The technician swings this handle down to release an optical module, then pulls the module out by it with up to 30 N. A plastic grip will cover its top.

Measure from the pivot axis at the module's middle, in mm. Ø1.3 pins stand at both sides, with heads from y 10.15 outward. A sliding piece fills the space inside y 9.15. Each leg carries a stud with a Ø0.8 tail, 4.2 behind the pivot. As the handle opens, the stud is pushed out by 0.15, and the leg must press it back with about 2 N. The nose below the bar reaches 8.0 above the pivot. The cage's face is 6 behind it, and the grip may reach only 1.05 behind it. Overall width is limited to 22.15 with the grip on. 50,000 a year.

The legs have to act as springs, so the bail is 301 spring strip, 0.5 mm thick, from a progressive die. The bends cross the grain and have an inside radius of 2 mm, as hard strip cracks in tight ones.

Once fitted, the legs' inner faces stand at y 9.4. That leaves 0.25 mm to the sliding piece and 0.25 to the pin heads, of which the stud's step uses 0.15.

Below, each leg widens into a side plate that reaches 5.4 mm behind the pivot and holds the stud's tail. The pin's hole is 1.5 mm, loose enough for the leg to tilt. Above, the leg narrows to 2.1 mm, the bar's width. The studs push both legs out together, which also bows the bar. With a stiffness EI of 4200 N·mm², straight legs of bare strip would press back with only 0.15 × 4200 / (4/3 × 9.65³) = 0.5 N, and with an estimated 0.9 N once the grip is on. That would miss the 2 N by more than half. So the die closes the bends 1.2° past square, which sets each leg 0.2 mm inward at the stud. The model shows this free shape. Fitted, the legs stand straight, and 0.35 mm of spring gives 0.9 × 0.35 / 0.15, or about 2 N. With that force and a lever of 9.65 mm, the strip sees 19 N·mm, or 220 MPa, well inside what spring strip bears. As the bail goes onto the nose, each leg must be spread by the 0.2 mm, against about 1.2 N. The grip's designer is asked to shape the mould to the leaning legs, so that it doesn't press them straight.

The bar lies 9.65 above the pivot, leaving room for plastic, which must share the 30 N pull.

The model, in CadQuery:

```python
"""Bail."""

import cadquery as cq

FIT = 0.1
WIDTH = 18.35
SHEET = 0.5
PIN_D = 1.3
CAM_R = 4.2
RIVET_D = 0.8
BAIL_Y, BAIL_Z, BAR_X = 9.65, 9.65, (-1.7, 0.4)  # from the pivot; y and z: middle of the sheet
BAIL_R = 2
SET = 0.2  # each free leg leans in by so much at the stud; fitted, it stands straight
LEG_X, LEG_Z, LEG_R = (3.2, 5.4), (-1.7, 1.4, 4.7), 0.8  # the side plate: its rear edge slants forward above the stud
CORNER_R = 0.4


def arch(y, z, radius):
    """A block from the foot of the legs up to z, with rounded upper corners and the legs' lean."""
    foot, top = [y - SET * (1 - h / BAIL_Z) for h in (LEG_Z[0], z)]
    return (
        cq.Workplane("YZ", origin=(-LEG_X[1], 0, 0))
        .polyline([(-foot, LEG_Z[0]), (foot, LEG_Z[0]), (top, z), (-top, z)])
        .close()
        .extrude(2 * LEG_X[1])
        .edges("|X and >Z")
        .fillet(radius)
    )


def leg_outline(top):
    """A bail leg about its pivot: the side plate, and the strip that rises to the bar."""
    (front, rear), (foot, knee, shoulder) = BAR_X, LEG_Z
    return (
        cq.Workplane("XZ")
        .polyline([(front, foot), (LEG_X[1], foot), (LEG_X[1], knee), (LEG_X[0], shoulder), (rear, shoulder), (rear, top), (front, top)])
        .close()
        .extrude(WIDTH, both=True)
        .edges("|Y")
        .filter(lambda e: e.Center().x > rear + FIT)
        .fillet(LEG_R)
        .edges("|Y")
        .filter(lambda e: e.Center().x < rear + FIT and e.Center().z < top - FIT)
        .fillet(CORNER_R)
    )


bail = arch(BAIL_Y + SHEET / 2, BAIL_Z + SHEET / 2, BAIL_R + SHEET).cut(
    arch(BAIL_Y - SHEET / 2, BAIL_Z - SHEET / 2, BAIL_R)
)
bail = bail.intersect(leg_outline(BAIL_Z + SHEET))

# pivot and rivet holes through both legs
holes = (
    cq.Workplane("XZ")
    .circle(PIN_D / 2 + FIT)
    .moveTo(CAM_R, 0)
    .circle(RIVET_D / 2)
    .extrude(WIDTH, both=True)
)

result = bail.cut(holes)
```
